At the end of a welding robot, this piece joins the bend axis to the hollow tool spindle and encloses a pair of mitre gears in oil. Datum: where the two axes cross.

- Bend hub, on the right: its 102 mm rim seats 43 mm out, with a 79 mm spigot 1.5 mm high and six M4 threads on a 91 mm circle, 40° apart, leaving the front free.
- Forearm housing, beyond the hub: the zero mark on its top meets one on top of this piece when the bend axis stands at zero.
- Spindle unit, in front: it seats 58 mm ahead with a 77 mm spigot, 3 mm long, and eight M3 screws on an 85 mm circle.
- Behind the gears a 50 x 58 x 4 lip seal runs on the spindle.
- Cable guide, at the rear: it seats 17 mm ahead of the datum, with a 52 mm spigot and three M3 screws on a 70 mm circle, 45° apart, the middle one on the left.

The gears are 75 mm across. Bend torque peaks at 85 N·m. Every gram here loads the shoulder. Oil must be changeable. 3,000 a year.

Two round rooms meet at a right angle here, with little metal between them, so I cast the head in A356 and bore it from two sides. A sand casting keeps the outside close to the gears, which saves weight where it counts most.

The front bore is 77 mm, for the spindle unit's spigot and with 1 mm round the gear. It steps down to 58 mm for the seal and to 52 mm for the cable guide, which leaves a 3 mm lip behind the seal. About 12 mm of wall remains above and below.

On the hub's side a 79 mm seat takes the spigot. Behind it the room is 77 mm wide, with a ring groove in its floor for the gear's teeth. The six M4 share the peak torque: 85 / (6 × 0.0455) = 311 N each, within what friction holds.

The rear pad for the cable guide is milled flat. Two M6 plugs, one above and one below, fill and drain the room.

The model, in CadQuery:

```python
"""Wrist head."""

import math
import cadquery as cq

PITCH = {3: 0.5, 6: 1}  # ISO 261
LEAD_IN = 0.5
MARK_DEPTH = 0.8
WRIST_NOSE = 102
HEAD_FACE, HEAD_REAR, HEAD_FRONT = -43, 17, 58
HEAD_DRUM = [(0, 0), (WRIST_NOSE / 2, 0), (WRIST_NOSE / 2, 13), (41, 19), (0, 19)]
HEAD_SKIM_DEPTH = 2  # milled off the rear, for the bell mouth
HEAD_RING = [(HEAD_FACE, 40), (-30, 51), (22, 51), (50, 22)]
HEAD_OIL_HOLE = 23  # fill and drain the mitre gears' room
HEAD_PLUGS = [
    cq.Plane(
        origin=(49, -37, 46 * side),
        xDir=(1, 0, 0),
        normal=(0, math.cos(math.radians(130)), side * math.sin(math.radians(130))),
    )
    for side in (1, -1)
]


def tap_drill(size):
    return round(size - PITCH[size] + 0.01, 1)


def tapped(size, thread, deep):
    """A tapped hole down from the origin: the thread, and the core hole under it."""
    core = tap_drill(size)
    return (
        cq.Workplane("XZ")
        .polyline([
            (0, 0), (size / 2, 0), (size / 2, -thread), (core / 2, -thread),
            (core / 2, -deep), (0, -deep - 0.18 * core),
        ])
        .close()
        .revolve(360, (0, 0, 0), (0, 1, 0))
        .val()
    )


# The casting
head = (
    cq.Workplane("YZ", origin=(HEAD_REAR - HEAD_SKIM_DEPTH, 0, 0))
    .polyline(HEAD_RING + [(y, -z) for y, z in HEAD_RING[::-1]])
    .close()
    .extrude(HEAD_FRONT - HEAD_REAR + HEAD_SKIM_DEPTH)
)
head = head.edges("|X").filter(lambda e: abs(e.Center().y + 30) < 0.1).fillet(8)
head = head.edges("|X").filter(lambda e: e.Center().y > 0).fillet(10)
head = head.faces("<X").edges().filter(lambda e: e.Center().y > HEAD_FACE + 1).chamfer(7)

drum = (
    cq.Workplane("XY", origin=(0, HEAD_FACE, 0))
    .polyline(HEAD_DRUM)
    .close()
    .revolve(360, (0, 0, 0), (0, 1, 0))
)
head = head.union(drum)
for plug in HEAD_PLUGS:
    head = head.union(cq.Workplane(plug).circle(7).extrude(-5))

# The rear, milled for the bell mouth
skim = (
    cq.Workplane("XY")
    .box(HEAD_REAR, 77, 124, centered=(False, False, True))
    .translate((0, -23, 0))
)
head = head.cut(skim)

# The hub's seat, with a groove in the floor of the gear's room, for its teeth
hub_seat = (
    cq.Workplane("XY", origin=(0, HEAD_FACE, 0))
    .polyline([
        (0, 0), (39.5 + LEAD_IN, 0), (39.5, LEAD_IN), (39.5, 2.5), (38.5, 2.5),
        (38.5, 15), (27.5, 15), (27.5, 12), (0, 12),
    ])
    .close()
    .revolve(360, (0, 0, 0), (0, 1, 0))
)
j6_seat = (
    cq.Workplane("XY", origin=(HEAD_FRONT, 0, 0))
    .polyline([
        (0, 0), (0, 38.5 + LEAD_IN), (-LEAD_IN, 38.5), (-29.5, 38.5),
        (-29.5, 29 + LEAD_IN), (-29.5 - LEAD_IN, 29), (-38, 29),
        (-38, 26), (-44, 26), (-44, 0),
    ])
    .close()
    .revolve(360, (0, 0, 0), (1, 0, 0))
)
head = head.cut(hub_seat).cut(j6_seat)

# Clearance holes from the hub's face up to the heads, with their counterbores
head_bolts = (
    cq.Workplane("XZ", origin=(0, HEAD_FACE, 0))
    .polarArray(45.5, 80, 200, 6)
    .circle(4.5 / 2)
    .extrude(-12)
)
counterbores = (
    cq.Workplane("XZ", origin=(0, HEAD_FACE + 12, 0))
    .polarArray(45.5, 80, 200, 6)
    .circle(8 / 2)
    .extrude(-8)
)
head = head.cut(head_bolts).cut(counterbores)

# Tapped holes for the J6 drive and the bell mouth
m3 = tapped(3, 7.25, 8.25)
j6_bolts = (
    cq.Workplane("YZ", origin=(HEAD_FRONT, 0, 0))
    .polarArray(42.5, 22.5, 360, 8)
    .eachpoint(lambda loc: m3.moved(loc), True)
)
bell_bolts = (
    cq.Workplane(cq.Plane(origin=(HEAD_REAR, 0, 0), xDir=(0, 1, 0), normal=(-1, 0, 0)))
    .polarArray(35, -45, 90, 3)
    .eachpoint(lambda loc: m3.moved(loc), True)
)
head = head.cut(j6_bolts).cut(bell_bolts)

# Tapped holes for screw plugs, drilled on into a gear room
port = tapped(6, 8.5, HEAD_OIL_HOLE)
for plug in HEAD_PLUGS:
    head = head.cut(cq.Workplane(obj=port.moved(plug.location)))

# The J5 mark, engraved in the drum
mark = (
    cq.Workplane(cq.Plane(origin=(0, -37, WRIST_NOSE / 2), xDir=(0, 1, 0), normal=(0, 0, -1)))
    .slot2D(10 + 2 * MARK_DEPTH, 2 * MARK_DEPTH)
    .extrude(MARK_DEPTH - 0.02, taper=45)
)
head = head.cut(mark)

result = head
```
